The operator of a vessel trolley squeezes this lever toward a fixed upright grip to free the tilt lock. From the pivot, the grip's tube begins 14 mm ahead and reaches from 40 mm below to 176 mm above. The pivot is a shoulder screw, 5 mm thick with 6 mm between its faces; a second one stands 20 mm behind and can serve as a stop. The wire runs level to the rear, about 21 mm above the pivot, and ends in a swivelling clamp with an 8 mm pin. It must move 12 mm against up to 160 N, and fingers in gloves should need no more than about 40 N. It is wiped daily with disinfectant. Thirty a year.

Work sets the length. The wire takes 160 N over 12 mm; with its clamp at 24 mm radius, a swing of 30 degrees gives that travel. Fingers near its end, at 120 mm, then need 160 x 24 / 120 = 32 N; a whole hand, centred at about 90 mm, needs 43 N.

The lever is 5 mm 304 plate, laser cut, with reamed holes for pivot and clamp. It has 1 mm of play in all between the screw's faces. The handle is 16 mm wide with round ends. Left square as cut, its edges could tear a glove or nick a finger, so they are rounded to 1 mm on both faces and polished. At the clamp's 8 mm hole it bends with 32 x 96 = 3.1 N m, about 17 MPa.

At rest it leans back 30 degrees, so fingers reach round it from the grip. Squeezed, it stands upright, 6 mm from the grip's tube. A curved slot, 5.2 mm wide at 20 mm radius, runs on the second screw and ends the swing both ways, so the wire is not overpulled.

The part in CadQuery (millimetres):

```python
"""Release lever."""

from math import cos, radians, sin
import cadquery as cq

PLATE = 5
CLAMP_PIN = 8
LEVER_L = 120
LEVER_GRIP = 16
LEVER_WIRE = 24
LEVER_SWING = 30
LEVER_STOP_R = 20
LEVER_BORE = 5.1
EDGE_R = 1  # on the handle, for gloved fingers; polished


def polar(radius, angle):
    return radius * cos(radians(angle)), radius * sin(radians(angle))


LEVER_TIP, LEVER_CLAMP = (polar(radius, 90 + LEVER_SWING) for radius in (LEVER_L, LEVER_WIRE))  # at rest, from the pivot

start, middle, end = 180, 180 + LEVER_SWING / 2, 180 + LEVER_SWING
inner, outer = LEVER_STOP_R - 5.2 / 2, LEVER_STOP_R + 5.2 / 2

handle = (
    cq.Workplane("XZ")
    .center(LEVER_TIP[0] / 2, LEVER_TIP[1] / 2)
    .slot2D(LEVER_L + LEVER_GRIP, LEVER_GRIP, 90 + LEVER_SWING)
    .extrude(PLATE / 2, both=True)
    .faces("|Y")
    .edges()
    .fillet(EDGE_R)
)

# round the pivot and the stop's slot
hub = (
    cq.Workplane("XZ")
    .lineTo(*polar(LEVER_STOP_R, start))
    .threePointArc(polar(LEVER_STOP_R, middle), polar(LEVER_STOP_R, end))
    .close()
    .offset2D(17 / 2)
    .extrude(PLATE / 2, both=True)
)
stop_slot = (
    cq.Workplane("XZ")
    .moveTo(*polar(outer, start))
    .threePointArc(polar(outer, middle), polar(outer, end))
    .tangentArcPoint(polar(inner, end), relative=False)
    .threePointArc(polar(inner, middle), polar(inner, start))
    .tangentArcPoint(polar(outer, start), relative=False)
    .close()
    .extrude(PLATE, both=True)
)

bores = (
    cq.Workplane("XZ")
    .circle(LEVER_BORE / 2)
    .moveTo(*LEVER_CLAMP)
    .circle(CLAMP_PIN / 2)
    .extrude(PLATE, both=True)
)

result = handle.union(hub).cut(stop_slot).cut(bores)
```
